Design the link between the elbow and wrist of a palletizing robot arm.

- Datum: the elbow joint's seam plane and its axis.
- Elbow end: a ring 111 mm across enters 17 mm past the seam. It has twelve radial M4 threads at 10 mm, evenly spaced, and a 3 mm pin hole 52 mm from the axis, on the side toward the wrist end's axis and midway between two threads. The housing next to it is 130 mm across; keep 3 mm clear of it.
- Wrist end: a spigot 69.9 mm across and 38 mm long, its shoulder 557 mm from the seam. Its axis is parallel to the first and 195 mm aside. Its root has a radius of 2 mm. It has eight M4 threads, evenly spaced from 22.5° off the direction of that offset, and two more for a cover, square to the offset on either side, all 18 mm from the shoulder. The cover fits a link 80 mm across.
- Wires pass from end to end inside.
- Bending: 480 N m at the elbow, 200 N m at the wrist.
- IP54, beside people: no sharp edges.
- 300 a year, one for each arm.

Two parallel axes 195 mm apart, with wires between them, ask for a hollow S. Milling it from solid would start from a block of about 300 × 557 × 130 mm, or 59 kg. A sand casting in A356 with one core gives the shape and the wire passage together.

The section is round and tapers from 130 mm at the elbow to 80 at the wrist, as the bending falls. With a 4 mm wall, 480 N m gives about 10 MPa behind the elbow socket, and the slimmest part, where about 280 N m is left, sees 16 MPa. The bend lies between 75 and 497 mm, so both ends stay straight for machining.

The elbow end is bored 111 mm for the ring, with countersunk radial holes and a shallow recess for a band that covers the screws. The wrist end is bored 70 mm, 41 mm deep, and bonded on the spigot; eight screws secure it. The chamfer in its mouth is 2 mm, to clear the 2 mm radius at the spigot's root: with 1.5 mm, the link stops about 0.1 mm short of the shoulder. Both ends are cast thicker to leave metal for boring. The outside is powder coated.

The model, in CadQuery:

```python
"""Forearm."""

import math
import cadquery as cq

FOREARM = 734
SEAM = 3  # between a joint's housing and the link that it drives
BAND = 1.2
DOWEL = 3
DOWEL_LONG = 8

SIZE_25 = dict(r=65, sensor_d=111, deep=17, rim_n=12, rim_m=4)
FOREARM_END = dict(d=70, long=38, over=80, n=8, m=4)
SPIGOT_SCREWS = 18
SLEEVE_CHAMFER = 2  # clears the radius at the spigot's root
HOUSING = {
    4: dict(name="J4", neck_z=88),
    5: dict(name="J5", neck_z=84, neck_x=89),
    6: dict(name="J6", neck_x=111 - SEAM),
}
STOCK, PRINT = 2.5, 30  # on machined faces of castings; length of a core's print
FOREARM_ASIDE = HOUSING[6]["neck_x"] + SEAM + HOUSING[5]["neck_z"]
FOREARM_LONG = FOREARM - HOUSING[4]["neck_z"] - HOUSING[5]["neck_x"]
FOREARM_BEND, FOREARM_TAPER, FOREARM_WALL = (75, 497), 455, 4
CLEAR = {4: 4.5}


def polar(r, angle, z=0):
    return r * math.cos(math.radians(angle)), r * math.sin(math.radians(angle)), z


def spaced(n):
    """n angles at even steps, half a step off the x axis."""
    return [(k + 0.5) * 360 / n for k in range(n)]


def round_about(r, angles, z):
    """Places on a cylinder, whose z points outward."""
    return [cq.Location(cq.Plane(polar(r, a, z), (0, 0, 1), polar(1, a))) for a in angles]


def turned(corners):
    """A round piece, by the (r, z) outline of its half section."""
    return cq.Workplane("XZ").polyline(corners).close().revolve(360, (0, 0), (0, 1))


def ring(inner, outer, low, high):
    """The outline of a plain ring, by its diameters."""
    return [(inner / 2, low), (outer / 2, low), (outer / 2, high), (inner / 2, high)]


def drilled(places, d, depth, sink=0):
    """The solids that a set of holes takes away."""
    r, above = d / 2, 0.5
    if sink:
        side = [(r, -depth), (r, r - sink / 2), (sink / 2 + above, above)]
    else:
        side = [(r, -depth), (r, above)]
    tool = turned([(0, above), (0, -depth), *side]).val()
    return [tool.moved(place) for place in places]


def ease(t):
    t = min(max(t, 0), 1)
    return t * t * (3 - 2 * t)


def socket_cuts(j):
    """The bore that takes a torque sensor's rim, and the band's recess outside it."""
    r, deep = j["sensor_d"] / 2, j["deep"]
    return [turned([(0, -deep), (r, -deep), (r, -SEAM - 0.6), (r + 1.6, 1 - SEAM), (0, 1 - SEAM)]),
            turned(ring(2 * (j["r"] - BAND), 2 * j["r"] + 8, -deep, 0))]


def socket_core(j, inward):
    """The cast passage under a socket, with the core's print."""
    r, deep = j["sensor_d"] / 2, j["deep"]
    return turned([(0, -inward), (r - 8, -inward), (r - 8, STOCK - deep - 0.5),
                   (r - STOCK, STOCK - deep + 1), (r - STOCK, PRINT), (0, PRINT + 3)])


def socket_holes(j):
    r, deep = j["sensor_d"] / 2, j["deep"]
    dowel = cq.Location((r - 3.5, 0, -deep))
    screws = round_about(j["r"] - BAND, spaced(j["rim_n"]), -(SEAM + deep) / 2)
    return (drilled([dowel], DOWEL, DOWEL_LONG / 2)
            + drilled(screws, CLEAR[j["rim_m"]], j["r"] - r, sink=2.24 * j["rim_m"] + 0.6))


def sleeve_end_holes(end, at):
    """The holes of a link's end that goes over a spigot."""
    r = end["over"] / 2
    wall = r - end["d"] / 2 + 1
    spigot_screws = round_about(r, spaced(end["n"]), SPIGOT_SCREWS)
    collar_screws = round_about(r, (90, 270), SPIGOT_SCREWS)
    return (drilled([at * p for p in spigot_screws], CLEAR[end["m"]], wall, sink=2.24 * end["m"])
            + drilled([at * p for p in collar_screws], CLEAR[4], wall))


def forearm_station(along):
    """The place and radius of the forearm's section, so far beyond the J4 seam."""
    start, end = FOREARM_BEND
    aside = lambda at: FOREARM_ASIDE * ease((at - start) / (end - start))
    slim = FOREARM_END["over"] / 2
    radius = slim + (SIZE_25["r"] - slim) * max(1 - (along - SIZE_25["deep"]) / FOREARM_TAPER, 0) ** 1.6
    slope = aside(along + 0.5) - aside(along - 0.5)
    return cq.Plane((aside(along), 0, -along), (1, 0, slope), (-slope, 0, 1)), radius


FOREARM_TIP = (FOREARM_ASIDE, 0, -FOREARM_LONG)


def forearm_skin(wall=0):
    stations = [forearm_station(SEAM + (FOREARM_LONG - SEAM) * k / 28) for k in range(29)]
    sections = [cq.Workplane(plane).circle(radius - wall).val() for plane, radius in stations]
    return cq.Workplane(obj=cq.Solid.makeLoft(sections))


def forearm_room():
    r, deep = SIZE_25["r"], SIZE_25["deep"]
    bore, long = FOREARM_END["d"] / 2 - STOCK, FOREARM_END["long"]
    end_wall = turned([(0, 1 - deep), (r + 5, -deep - 10), (r + 5, 1), (0, 1)])
    tip_wall = turned([(0, -1), (bore + 12, -1), (bore + 12, long + 6), (bore - 2, long - 2), (0, long - 2)])
    tip = turned([(0, -PRINT - 3), (bore, -PRINT), (bore, long + 8), (0, long + 8)])
    return (
        forearm_skin(FOREARM_WALL)
        .cut(end_wall)
        .cut(tip_wall.translate(FOREARM_TIP))
        .union(socket_core(SIZE_25, deep + 14))
        .union(tip.translate(FOREARM_TIP))
    )


r, deep = FOREARM_END["d"] / 2, FOREARM_END["long"] + 3
sleeve = turned([(0, -1), (r + SLEEVE_CHAMFER + 1, -1), (r, SLEEVE_CHAMFER), (r, deep), (0, deep)])

forearm = forearm_skin().cut(forearm_room())
for cut in socket_cuts(SIZE_25):
    forearm = forearm.cut(cut)
forearm = forearm.cut(sleeve.translate(FOREARM_TIP))
for hole in socket_holes(SIZE_25) + sleeve_end_holes(FOREARM_END, cq.Location(FOREARM_TIP)):
    forearm = forearm.cut(cq.Workplane(obj=hole))

result = forearm
```
